This piece closes the rear of a robot's 98 mm hull against 10 m of water and gives dry wiring room behind. Measure aft from the hull's end face and up from its axis. The hull has a 78 mm bore and four M3 threads on a 43 mm radius, at 45°. A fairing of 93 mm bore is screwed on radially at 5.5 mm, 60° and 120° from the top. Three fittings stand upright with their seats at height 30: M8×1 at 21 mm, M12×1 at 39 mm, M8×1 at 56 mm. The last is a charge socket, whose rubber bung is parked beside it in a 5.5 mm blind hole, 9.5 mm to port at 49.5 mm. Three M8×1 fittings face aft at 70 mm: 20 mm to each side at height −22.3, and 13 mm to starboard at height 17. A tail frame bolts there too, 27 mm to each side at heights ±8. A wiring bracket of 34.2 mm radius enters as far as 5 mm, with screws 10 mm to each side at height 26. 100 a year.

Seven seals meet in this piece, so each needs a smooth, tight face. I turn and mill it from solid ABS bar; a printed wall could seep.

A 10 mm spigot with a groove for a 2 mm O-ring enters the hull. Behind it is a 9 mm flange, 92.6 mm across, for the hull and fairing screws. At depth the water pushes the piece home with 0.1 × π × 39² = 478 N, so the four hull screws carry little.

The flange continues as a can of 39.5 mm radius, milled flat on top at height 30 for the upright fittings. The flat roof is the weak form under pressure, so it is 8 mm thick: over a 52 mm span it sees 0.5 × 0.1 × 52²/8² = 2.1 MPa. The room's upper corners have an 11 mm radius.

The end wall is 9 mm thick, so the tail frame's threaded inserts sit in blind holes with 2.5 mm left behind them. All six ports are tapped straight through, and their fittings screw in from outside.

CAD program (CadQuery, mm):

```python
"""Rear bulkhead. Closes the hull, and runs on aft as a dry can; its fittings screw into tapped ports from outside and seal on machined faces."""

from math import cos, radians, sin
import cadquery as cq

BORE_R = 39
SPIGOT_PLAY = 0.1
GLAND_DEPTH = 1.65
GLAND_W = 2.7
GLAND_LAND = 3
LEAD = 0.6
STRIP_ANGLES = (45, 135, 225, 315)
INSERT3_D = 4
INSERT3_DEPTH = 6.5
PILOT22 = 1.7
PILOT29 = 2.3
CLEAR3 = 3.4
STERN_SCREW_Y = 5.5
STERN_PILOT_DEPTH = 6.5
STERN_SCREW_ANGLES = (60, 120, 240, 300)
BULKHEAD_R, BULKHEAD_T, BULKHEAD_SPIGOT, BULKHEAD_BORE_R = 46.3, 9, 10, 34.5
BULKHEAD_SCREW_R = 43
CAN_R, CAN_L, CAN_END, DECK_Z, DECK_T = 39.5, 70, 9, 30, 8  # the dry can
CAN_STEP_Y, CAN_ROOM_R, CAN_CORNER = 5, BULKHEAD_BORE_R - 0.2, 11  # from here on its room is flat under the deck
VENT_Y, SWITCH_Y, SOCKET_Y = 21, 39, 56
BUNG_AT, BUNG_HOLE_D, BUNG_HOLE_DEPTH = (9.5, 49.5), 5.5, 5  # the charge socket's rubber bung is parked beside it in a blind hole
PORT_D = 8
SWITCH_D = 12
END_PORTS = {"servo": (-20, -22.3), "lamp": (-13, 17), "sensor": (20, -22.3)}  # a spanner swings on each with the tail frame in place
FRAME_SCREWS = [(s * 27, z) for s in (1, -1) for z in (8, -8)]
EAR_PILOT_DEPTH = 7.5
HOLDER_SCREWS = [(10, 26), (-10, 26)]


def across(y):
    """The plane square to the hull at y: its x is to port, its y is up, and it faces forward."""
    return cq.Workplane("XZ", origin=(0, y, 0))


def deck():
    """The flat top of the can, facing up."""
    return cq.Workplane("XY", origin=(0, 0, DECK_Z))


def around(r, angles=STRIP_ANGLES):
    return [(r * sin(radians(a)), r * cos(radians(a))) for a in angles]


def spigot(socket_r, length, land=GLAND_LAND):
    """Outline of a spigot that points forward from y = 0, from its tip to the end of its O-ring groove."""
    r, floor = socket_r - SPIGOT_PLAY, socket_r - GLAND_DEPTH
    return [(r - LEAD, -length), (r, -length + LEAD), (r, -length + land), (floor, -length + land), (floor, -length + land + GLAND_W), (r, -length + land + GLAND_W)]


CAN_OUTSIDE = spigot(BORE_R, BULKHEAD_SPIGOT) + [(BORE_R - SPIGOT_PLAY, 0), (BULKHEAD_R, 0), (BULKHEAD_R, BULKHEAD_T - LEAD), (BULKHEAD_R - LEAD, BULKHEAD_T), (CAN_R, BULKHEAD_T)]
DECK_PORTS = [(VENT_Y, PORT_D), (SWITCH_Y, SWITCH_D), (SOCKET_Y, PORT_D)]  # place and thread


def can_room():
    """The section of the can's room: round, and flat under the deck."""
    return (
        cq.Sketch()
        .circle(CAN_ROOM_R)
        .push([(0, DECK_Z - DECK_T + CAN_R)])
        .rect(2 * CAN_R, 2 * CAN_R, mode="s")
        .reset()
        .vertices(">Y")
        .fillet(CAN_CORNER)
        .reset()
    )


CAN_MOUTH = [(BULKHEAD_BORE_R + LEAD, -BULKHEAD_SPIGOT), (BULKHEAD_BORE_R, LEAD - BULKHEAD_SPIGOT), (BULKHEAD_BORE_R, CAN_STEP_Y)]
CAN_BACK = [(CAN_R, CAN_L - 2), (CAN_R - 2, CAN_L)]

bulkhead = (
    cq.Workplane("XY")
    .polyline([*CAN_OUTSIDE, *CAN_BACK, (0, CAN_L), (0, CAN_STEP_Y), *CAN_MOUTH[::-1]])
    .close()
    .revolve(360, (0, 0, 0), (0, 1, 0))
    .cut(deck().center(0, BULKHEAD_T + CAN_L / 2).rect(2 * CAN_R, CAN_L).extrude(20))
    .cut(across(CAN_L - CAN_END).placeSketch(can_room()).extrude(CAN_L - CAN_END - CAN_STEP_Y))
    .cut(across(BULKHEAD_T).pushPoints(around(BULKHEAD_SCREW_R)).circle(CLEAR3 / 2).extrude(BULKHEAD_T))
    .cut(across(CAN_STEP_Y).pushPoints(HOLDER_SCREWS).circle(PILOT29 / 2).extrude(-EAR_PILOT_DEPTH))
    .cut(across(CAN_L).pushPoints(FRAME_SCREWS).circle(INSERT3_D / 2).extrude(INSERT3_DEPTH))
)

stern_pilot = cq.Workplane("XY", origin=(0, STERN_SCREW_Y, BULKHEAD_R)).circle(PILOT22 / 2).extrude(-STERN_PILOT_DEPTH)
for a in STERN_SCREW_ANGLES:
    # the angle runs from the top toward port
    bulkhead = bulkhead.cut(stern_pilot.rotate((0, 0, 0), (0, 1, 0), a))

for y, thread in DECK_PORTS:
    bulkhead = bulkhead.cut(deck().center(0, y).circle(thread / 2).extrude(-(CAN_END + 0.5)))

bulkhead = (
    bulkhead
    .cut(across(CAN_L).pushPoints(list(END_PORTS.values())).circle(PORT_D / 2).extrude(CAN_END + 0.5))
    .cut(deck().center(*BUNG_AT).circle(BUNG_HOLE_D / 2).extrude(-BUNG_HOLE_DEPTH))
)

result = bulkhead
```
